Between the trip coil and the load cable of a 63 A breaker pole, 120,000 times a year, a conductor must serve as the fixed jaw of the terminal. An M5 screw stands on it from above, and a cage, 8.8 mm wide inside and 8.4 long, centred on that screw, draws the cable up against its underside. The coil's lead, a 3.2 mm wire, hangs with its near side 17.25 mm inward from the screw's axis, 5.65 mm off the pole's middle plane, and ends 3.8 mm above the jaw's top face.

The jaw must pass through the cage, but the weld lies far to one side, so the strip has two widths. It is 7.5 mm wide in the cage, with 0.65 mm of air on each side, and 12 mm further in: a 7.5 mm strip would end 3.75 mm from the middle and miss the lead at 5.65 mm.

Copper 1.5 mm thick gives 11 mm² at the narrow part, or 5.6 A/mm² at 63 A. That is dense for a long bar, but this part is short and sheds heat into the cable.

The inner end is bent up with a 1.2 mm inside radius and lies flat against the lead over 3.6 mm, where it is welded. The outer end is as long as the cage, so the cable is pressed along the cage's full length. A progressive die blanks and bends it. The jaw is tinned before welding, with the weld's face left bare: a bath after welding could reach the coil, whose turns lie only 0.1 mm apart. The tin keeps the clamped face from oxidising.

CAD program (build123d, mm):

```python
"""Load tongue, in the axes of the pole: x along it, y up, z across it from its middle plane.
The screw's axis is at x = -33.5, the jaw's top face at y = 27.2."""

from build123d import *

CUT = Mode.SUBTRACT
END = 39.5
TERMINAL = 33.5
COPPER, TONGUE_Y, TONGUE_W, STRIP_W = 1.5, 26.45, 7.5, 12
CAGE_L = 8.4
COIL_Y = 41.5
COIL_X = -6.4
WIRE = 3.2
TURNS = 2.5
COIL_PITCH = 3.3
LEAD_X = COIL_X - TURNS * COIL_PITCH - WIRE / 2


def box(x0, x1, y0, y1, z0, z1, mode=Mode.ADD):
    with Locations(((x0 + x1) / 2, (y0 + y1) / 2, (z0 + z1) / 2)):
        Box(abs(x1 - x0), abs(y1 - y0), abs(z1 - z0), mode=mode)


def strip(points, thickness, radius, width, plane=Plane.XY):
    """Sheet bent along a centre line, with this inside radius."""
    with BuildPart() as part:
        with BuildSketch(plane):
            with BuildLine():
                FilletPolyline(*points, radius=radius + thickness / 2)
            trace(line_width=thickness)
        extrude(amount=width / 2, both=True)
    return part.part


x = LEAD_X - COPPER / 2
with BuildPart() as tongue:
    add(strip([(-TERMINAL - CAGE_L / 2, TONGUE_Y), (x, TONGUE_Y), (x, 34.6)], COPPER, 1.2, STRIP_W))
    for z in (-1, 1):
        box(-END, -27.5, 0, COIL_Y, z * TONGUE_W / 2, z * STRIP_W, CUT)

result = tongue.part
```
